Two folding rotor blades need pivots, and something to keep them from lifting off. This part gives both; it closes the top of a small quadcopter's rotor. Heights in mm from the arm's underside:
- Hub: a central post 3.6 across, with its top at z 20.3. Two holes of 2.1, 6 each side of the axis, run from z 16.1 to 17.35.
- Blade eyes: 6.4 across, 3.3 thick, bore 2.2, middle at z 19.2. They must swing freely.
- One 1.2 screw on the axis, with a head 2.3 across and 1.0 high.
- When folded, a rear rotor passes under the body: nothing above z 24.8.
- Pull of each blade at 7,000 rpm: about 8 N outward.
- Blades are put on by hand before the hub.
- Yearly need: 200,000.

I mould the two pivots in one piece with the bar, which saves eight loose pins on every aircraft. Each is 2.0 mm thick at the tip, 2.1 at the root, and reaches through the hub's hole, which backs the tip after 0.05 mm. Until then the root bends alone: 8 N x 1.85 mm / 0.91 mm³ = 16 MPa, under half of what ABS stands. Chamfered tips help the blades and the hub find their place.

The bar is 19.5 x 7.8 x 1.25 mm, and its underside lies at z 21.05. That gives the eyes a gap of 3.7 mm for their 3.3 mm. A 4.4 mm boss in the middle comes down to the hub's post and sets that gap, however hard the screw is driven.

The screw head sinks into a 1 mm counterbore and ends flush, with 1 mm of plastic under it. The top is at z 22.3, and its edges are rounded by 0.3 mm.

The model, in OpenSCAD:

```openscad
// Hub bar.

$fn = 96;

WALL = 1.0;
FINE_DRAFT = tan(0.7);  // the middle boss and the pivots
SMALL_CLEAR = 1.4;
SMALL_BORE = 2.4;
SMALL_HEAD = 1.0;
LEAD = 0.3;
HUB_BAR_Z = 16.1;
HUB_TOP = 22.3;
BAR_T = 1.25;
BAR_L = 19.5;
BAR_W = 7.8;
BAR_R = 3.2;
BAR_FILLET = 0.3;
PIN_R = 6.0;
PIN_D = 2.0;

BAR_SEAT = HUB_TOP - SMALL_HEAD - WALL;  // where the top bar bears on the hub's post

eps = 0.01;

// A boss or core pin of diameter d at its tip, thicker toward its root.
module boss(d, tip, root, slope = FINE_DRAFT) {
    h = root - tip;
    translate([0, 0, tip])
        cylinder(h = h, r1 = d / 2, r2 = d / 2 + slope * h);
}

// A boss with a chamfered tip.
module pointed(d, tip, root, slope = FINE_DRAFT) {
    h = root - tip;
    translate([0, 0, tip])
        rotate_extrude()
            polygon([
                [0, 0],
                [d / 2 - LEAD, 0],
                [d / 2, LEAD],
                [d / 2 + slope * (h - LEAD), h],
                [0, h]
            ]);
}

// One corner of the bar, its top edge rounded.
module bar_corner() {
    rotate_extrude()
        polygon(concat(
            [[0, 0], [BAR_R, 0]],
            [for (a = [0 : 7.5 : 90])
                [BAR_R - BAR_FILLET + BAR_FILLET * cos(a),
                 BAR_T - BAR_FILLET + BAR_FILLET * sin(a)]],
            [[0, BAR_T]]
        ));
}

module plate() {
    translate([0, 0, HUB_TOP - BAR_T])
        hull()
            for (x = [-1, 1], y = [-1, 1])
                translate([x * (BAR_L / 2 - BAR_R), y * (BAR_W / 2 - BAR_R), 0])
                    bar_corner();
}

difference() {
    union() {
        plate();
        boss(SMALL_BORE + 2 * WALL, BAR_SEAT, HUB_TOP - 0.5);
        for (s = [1, -1])
            translate([s * PIN_R, 0, 0])
                pointed(PIN_D, HUB_BAR_Z, HUB_TOP - 0.5);
    }
    translate([0, 0, BAR_SEAT - eps])
        cylinder(h = HUB_TOP - BAR_SEAT + 2 * eps, d = SMALL_CLEAR);
    translate([0, 0, HUB_TOP - SMALL_HEAD])
        cylinder(h = SMALL_HEAD + eps, r = SMALL_BORE / 2 + 0.1);
}
```
